- One of the yellow fields of a three-part warning sign on the white belly disc of a robot figurine.
- Datum: the disc's centre. The sign's fields are centred 120 degrees apart.
- Disc: flat, 29 mm across, with a 4.5 mm centre hole that stays open.
- Three dimples of 2.3 mm lie at a radius of 11.8 mm and should stay visible. The nearest is centred 47 degrees from the middle of this field.
- White gaps of 40 to 50 degrees must remain between fields.
- Touched by fingers; no other load. Indoors.
- 40 a year, for figures built singly.

Forty pieces a year don't justify a cutting die, and paint would need masking on every disc. I cut the field by laser from 0.15 mm self-adhesive polyester film, on its liner. PVC tape is ruled out because it can't be laser-cut.

The field spans 74 degrees, so three of them leave white gaps of 46 degrees. Its edge is 37 degrees from its middle. The nearest dimple begins at about 41 degrees and stays clear.

The outer radius is 14.4 mm. That is 0.1 mm inside the disc's edge, so a finger sliding over the edge doesn't catch the film. At the centre an arc of 2.35 mm radius keeps the same 0.1 mm from the hole. The piece is flat and needs no fold.

The part in build123d (millimetres):

```python
"""Face sector."""

from math import cos, radians, sin
from build123d import *

TAPE = 0.15  # yellow insulating tape; polyester, as a laser can't cut PVC
DISC_D = 29
BOARD_HOLE = 4.5
SECTOR_ARC = 74
SECTOR_CUT_X = 9.2
SECTOR_CUT_W = 12
TAPE_GAP = 0.1  # tape to the disc's centre hole and outer edge
FROM_X = (Align.MIN, Align.CENTER)


def polar(r, angle):
    return r * cos(radians(angle)), r * sin(radians(angle))


def sector_outline(radius, start, end):
    with BuildSketch() as sector:
        with BuildLine():
            CenterArc((0, 0), radius, start, end - start)
            Polyline(polar(radius, end), (0, 0), polar(radius, start))
        make_face()
    return sector.sketch


def face_sector_outline(radius, cut=False):
    sector = sector_outline(radius, -SECTOR_ARC / 2, SECTOR_ARC / 2)
    with BuildSketch() as outline:
        add(sector)
        Circle(BOARD_HOLE / 2 + TAPE_GAP, mode=Mode.SUBTRACT)
        if cut:
            with Locations((SECTOR_CUT_X, 0)):
                Rectangle(DISC_D, SECTOR_CUT_W, align=FROM_X, mode=Mode.SUBTRACT)
    return outline.sketch


outline = face_sector_outline(DISC_D / 2 - TAPE_GAP)

with BuildPart() as tape:
    extrude(outline, amount=TAPE, dir=(0, 0, 1))

result = tape.part
```
